The control motors on our hovering platform run for hours at 430 W, and their plain cans are too small to shed the heat. Design a cooler that fits round one. The can is 36 mm across and hangs 56 mm down from its mounting face, which is the datum. It sits in the downwash of its own propeller. On one side the arm's clamp comes close: a block 18 mm wide that starts 21 mm from the motor's axis and reaches 22 mm below the datum. The motor's leads also enter on that side, 50 mm down. Elsewhere, stay within 35 mm of the axis so that the arm can fold. Every gram hangs at the end of an arm. It gets rain and dust. 96 a year.

Air flows down along the can, so straight upright fins suit it, and one constant section can be sawn from an extruded 6063 heat-sink profile. Anodising protects it and helps it radiate.

The bore is 36.2 mm, leaving a thin, even gap for thermal epoxy. From a 2.9 mm wall stand 25 fins, 1.5 mm thick and 8 mm high, 12° apart. The gaps are about 3 mm at the root, wide enough for dust to blow through. Over its 54 mm length the sleeve offers some 27,000 mm² to the air, against 6,300 mm² of bare can.

The section is a C. Its wall is open over 66° on the arm's side, which clears the 18 mm clamp block and lets the leads in. It starts 6 mm below the mounting face, so air can enter between the fins from above.

The model, in build123d:

```python
"""Finned sleeve, drawn upward from its lower end, which lies 60 mm below the motor's mounting face."""

import math
from build123d import *

CONTROL_MOTOR_D = 36
FIN_R = 29
FIN_ROOT_R = 21
FIN_T = 1.5
FIN_STEP = 12
FIN_COUNT = 25
FIN_L = 54
CUT = Mode.SUBTRACT


def polar(r, angle):
    return (r * math.cos(math.radians(angle)), r * math.sin(math.radians(angle)))


def fin_section():
    """A C-shaped sleeve; its gap faces the arm."""
    half = FIN_STEP * (FIN_COUNT - 1) / 2
    with BuildSketch(mode=Mode.PRIVATE) as section:
        Circle(FIN_ROOT_R)
        Polygon((0, 0), polar(60, half + 3), polar(60, -half - 3), align=None, mode=CUT)
        with PolarLocations((FIN_R + FIN_ROOT_R - 2) / 2, FIN_COUNT, -half, 2 * half, endpoint=True):
            SlotOverall(FIN_R - FIN_ROOT_R + 2, FIN_T)
        Circle(CONTROL_MOTOR_D / 2 + 0.1, mode=CUT)
    return section.sketch


with BuildPart() as sleeve:
    extrude(fin_section(), FIN_L)

result = sleeve.part
```
